This plate closes the left side of a bench vacuum chamber and carries 0.1 MPa from outside; 200 are needed a year, as light as strength allows. Measured back and up from the lower front corner, the 8 mm shell plates that end against it have the outside profile (0, 0), (500, 0), (500, 500), (125, 500), (0, 220), with outside bend radii of 20 mm at (500, 0) and (0, 220), and the joint must be vacuum tight. A pipe stub with a 9 mm spigot is welded in at (63, 108), and an electrical feedthrough with an M20 x 1.5 male thread, sealed by an O-ring on the outer face out to 27 mm diameter, sits at (428, 220). The inner face is wiped with water and ethanol.

The plate must stay flat and tight under vacuum, with no ribs of its own. Inside the shell it spans 484 mm each way. As a clamped square it sees 0.308 x 0.1 x 484² / t². At 6 mm that is 200 MPa, next to 304's proof stress of about 210; at 8 mm it is 113, so I take 8 mm. Stainless 304 can stay bare inside.

The outline follows the shell's outside profile, with its two 20 mm corners, so the wall covers the ends of the shell plates and the seam can be reached all round. It is cut by laser, which needs no tool. The stub's hole is 9.2 mm, 0.1 mm clear of the spigot all round. The feedthrough's hole is tapped M20 x 1.5 right through: 8 mm gives five full turns, and the plain outer face round it is the O-ring's seat.

CAD program (OpenSCAD, mm):

```openscad
// Left wall.

$fn = 96;

DEPTH = 500;
HEIGHT = 500;
KNEE = 220;
SLOPE = 24;
WALL = 8;
BEND_R = 12;  // the seams are ground to a vee outside and welded through from both sides
RUN = (HEIGHT - KNEE) * tan(SLOPE);
STUB_HOLE = 9.2;
BALANCE_STUB = [63, 108];  // one in each side wall
MAINS_AT = [390, 220];
FEED_X = 38;
FEED_D = 20;
FEED_AT = [MAINS_AT[0] + FEED_X, MAINS_AT[1]];
eps = 0.01;

function arc(centre, r, from, to, steps = 24) =
    [for (i = [0:steps])
        let (a = from + (to - from) * i / steps)
        centre + r * [cos(a), sin(a)]];

// Cutter for holes along Z.
module bore(d, start, end, places = [[0, 0]]) {
    for (p = places)
        translate([p[0], p[1], start - eps])
            cylinder(d = d, h = end - start + 2 * eps);
}

module side_outline() {
    r = BEND_R + WALL;
    polygon(concat(
        [[0, 0]],
        arc([DEPTH - r, r], r, -90, 0),
        [[DEPTH, HEIGHT], [RUN, HEIGHT]],
        arc([r, KNEE - r * tan(SLOPE / 2)], r, 180 - SLOPE, 180)
    ));
}

module side_wall() {
    difference() {
        linear_extrude(WALL) side_outline();
        bore(STUB_HOLE, 0, WALL, [BALANCE_STUB]);
    }
}

difference() {
    side_wall();
    bore(FEED_D, 0, WALL, [FEED_AT]);
}
```
